Upper half of a drone's slide-in battery case. The lower half, of flame-retardant PC-ABS, has the same outline, and the two are joined for good. Datum: seam; x from the middle, y from the front, z up.

- The aircraft's bay is 47.9 mm wide at the seam, with its roof at z 17.2. The case is 122 mm long.
- Cells, 44 x 107 mm, taped to each other and to the lower half, reach z 12.3. On them lies 3.4 mm of foam, which is to take up the 2.7 mm by which they swell in their life.
- A board, 43 mm wide and 1.2 thick, stands at y 5.5 up to z 14.3 and must stay upright.
- On the seam: a socket 18 x 7 mm in front; a 5 mm button behind.
- A latch, 9 mm high, on each side: its arm leaves forward at x 25.5 to 28.9, y 97, and its button outward at y 100 to 108. The aircraft's shell covers them at z 11.5.
- 4,000 a year.

Lithium cells ask for a plastic that does not feed a fire, and a lasting joint asks for the lower half's own plastic. So the lid is moulded in PC-ABS V0 and welded on by ultrasound. A flat edge would weld poorly, so a pointed ridge runs along the middle of the case's wall, 0.3 mm high and 0.6 mm wide at the foot, which melts into the seam. It stops 0.5 mm short of the openings for socket and button. The ears have no ridge, since they stand outside the lid's top, on which the welding horn presses.

The bay leaves little room. At 47.2 mm the lid has about 0.35 mm on each side, and its top at z 16.8 clears the roof by 0.4 mm. Walls of 1.1 mm leave 45 mm inside for the 44 mm cells, and the ceiling comes to z 15.7, 3.4 mm above the cells.

With 3.4 mm of foam, the 0.4 mm under the roof would last only while the pack is new. Cells swollen by 2.7 mm squeeze the foam to 0.7 mm, a fifth of its height, where even soft foam presses with some tens of kPa. About 12 kPa already bows the ceiling by 0.4 mm, even with its edges taken as held fast (45 mm span, 1.1 mm thick, 2,500 MPa). The lid would then press on the roof, and the pack would stick in the bay. So the foam's designer is asked to bring it down from 3.4 to 0.7 mm: under this ceiling that leaves the 2.7 mm free, and the tape holds the cells.

Two pairs of ribs under the ceiling hold the board's upper corners between them, with 0.2 mm before and behind it. At the rear, hollow ears widen the case to 64.6 mm for the latches; they end at z 11.2, under the aircraft's shell. If their hollow ended at y 116, each ear would be up to 3.2 mm thick behind it, three times the walls, and would sink as it cools. So the hollow runs on to y 119, narrowing to 0.6 mm there, which leaves less than 2 mm.

Socket, button and latches all lie on the seam, so each opening is a notch in the lid's edge. The mould needs no slides for them, and the parts are laid in before the lid goes on.

The model, in CadQuery:

```python
"""Battery lid, drawn where it sits in the aircraft: the seam lies at z 63 and the case's front at y -32."""

import math
import cadquery as cq

BOARD_T = 1.2
PACK_X, PACK_Y, PACK_Z, PACK_SPLIT, PACK_WALL = 23.6, (-32, 90), (43.8, 79.8), 63, 1.1
EAR_Y, EAR_Z, EAR_X = 65.4, (53.3, 74.2), 32.3
PACK_BOARD_Y = -26.5
PLUG = (18, 7)
LATCH_H = 9
LATCH_X = 28.9


def tan(degrees):
    return math.tan(math.radians(degrees))


def outline(points, z, blend=0.0):
    """A closed outline whose corners are blended over a length (one, or one for each corner)."""
    points = [cq.Vector(*p, z) for p in points]
    blends = blend if isinstance(blend, (list, tuple)) else [blend] * len(points)
    corners = [[p + (q - p).normalized() * min(b, 0.42 * (q - p).Length) for q in (points[k - 1], points[(k + 1) % len(points)])]
               for k, (p, b) in enumerate(zip(points, blends))]
    edges = []
    for k, (a, b) in enumerate(corners):
        if blends[k]:
            edges.append(cq.Edge.makeBezier([a, points[k], b]))
        edges.append(cq.Edge.makeLine(b, corners[(k + 1) % len(points)][0]))
    return cq.Wire.assembleEdges(edges)


def inset(points, by):
    """A flat polygon with all its sides moved inward."""
    n = len(points)
    hand = math.copysign(1, sum(points[k - 1][0] * p[1] - p[0] * points[k - 1][1] for k, p in enumerate(points)))
    moved = []
    for k, p in enumerate(points):
        u, v = ((cq.Vector(*b) - cq.Vector(*a)).normalized() for a, b in ((points[k - 1], p), (p, points[(k + 1) % n])))
        step = (u + v) * (hand * by / (1 + u.dot(v)))
        moved.append((p[0] - step.y, p[1] + step.x))
    return moved


def prism(points, z0, z1, draft=0.0, blend=0.0):
    """A polygon at z0, drawn to z1 and narrowing by the draft."""
    far = inset(points, abs(z1 - z0) * tan(draft))
    return cq.Workplane(obj=cq.Solid.makeLoft([outline(points, z0, blend), outline(far, z1, blend)], True))


def rect(x0, x1, y0, y1):
    return [(x0, y0), (x1, y0), (x1, y1), (x0, y1)]


def block(x0, x1, y0, y1, z0, z1, draft=0.0, blend=0.0):
    return prism(rect(x0, x1, y0, y1), z0, z1, draft, blend)


EAR = [(PACK_X - 1.5, EAR_Y), (EAR_X, EAR_Y), (25, 88), (PACK_X - 1.5, PACK_Y[1] - 0.5)]
BUTTON_Y, BUTTON_D = (67.7, 76.5), 5
RIDGE_W, RIDGE_H, RIDGE_LEAN = 0.6, 0.3, 42  # the lean leaves a tip 0.06 wide

end, ear_end = PACK_Z[1], EAR_Z[1]
plan, x = rect(-PACK_X, PACK_X, *PACK_Y), PACK_X - PACK_WALL
pocket = [(PACK_X, EAR_Y + 1.2), (EAR_X - 1.6, EAR_Y + 1.2), (25.2, 84), (24.2, 87), (PACK_X, 87)]  # it runs far back, so that no thick lump is left to sink
start = PACK_SPLIT - 0.01


def pack_notches():
    """For the latches' arms and buttons, the socket and the power button."""
    notch = PACK_SPLIT + LATCH_H / 2 + 0.15
    return (
        block(25.5, LATCH_X, EAR_Y - 1, EAR_Y + 1.6, start, notch, 0.5)
        .union(block(27, 34, *BUTTON_Y, start, notch, 0.5))
        .mirror("YZ", union=True)
        .union(block(-PLUG[0] / 2 - 0.1, PLUG[0] / 2 + 0.1, PACK_Y[0] - 1, PACK_Y[0] + 1.5, start, PACK_SPLIT + PLUG[1] / 2 + 0.1, 0.5))
        .union(cq.Workplane("XZ", origin=(0, PACK_Y[1] + 1, PACK_SPLIT)).circle(BUTTON_D / 2 + 0.1).extrude(2.5))
    )


def weld_ridge():
    """Only on the upper half, drawn as moulded: it melts into the seam. It stops short of the openings for socket and power button"""
    tip = PACK_SPLIT - RIDGE_H
    outer, inner = (inset(plan, (PACK_WALL + s * RIDGE_W) / 2) for s in (-1, 1))
    ridge = prism(outer, PACK_SPLIT, tip, RIDGE_LEAN, 1.5).cut(prism(inner, PACK_SPLIT, tip, -RIDGE_LEAN, 1.5))
    for w, y in zip((PLUG[0], BUTTON_D), PACK_Y):
        ridge = ridge.cut(block(-w / 2 - 0.6, w / 2 + 0.6, y - 2, y + 2, tip - 1, PACK_SPLIT + 1))
    return ridge


ears = prism(EAR, PACK_SPLIT, ear_end, 0.6, [0, 1, 1, 0]).mirror("YZ", union=True)
pockets = prism(pocket, start, ear_end - PACK_WALL, 0.6).mirror("YZ", union=True)
part = (
    prism(plan, PACK_SPLIT, end, 0.6, 2)
    .union(ears)
    .cut(prism(inset(plan, PACK_WALL), start, end - PACK_WALL, 0.6, 1))
    .cut(pockets)
)
for y in (PACK_BOARD_Y - 1.2, PACK_BOARD_Y + BOARD_T + 0.2):
    part = part.union(block(x - 1.8, x + 0.3, y, y + 1, end - 5.5, end - PACK_WALL / 2, -0.6).mirror("YZ", union=True))

result = part.cut(pack_notches()).union(weld_ridge())
```
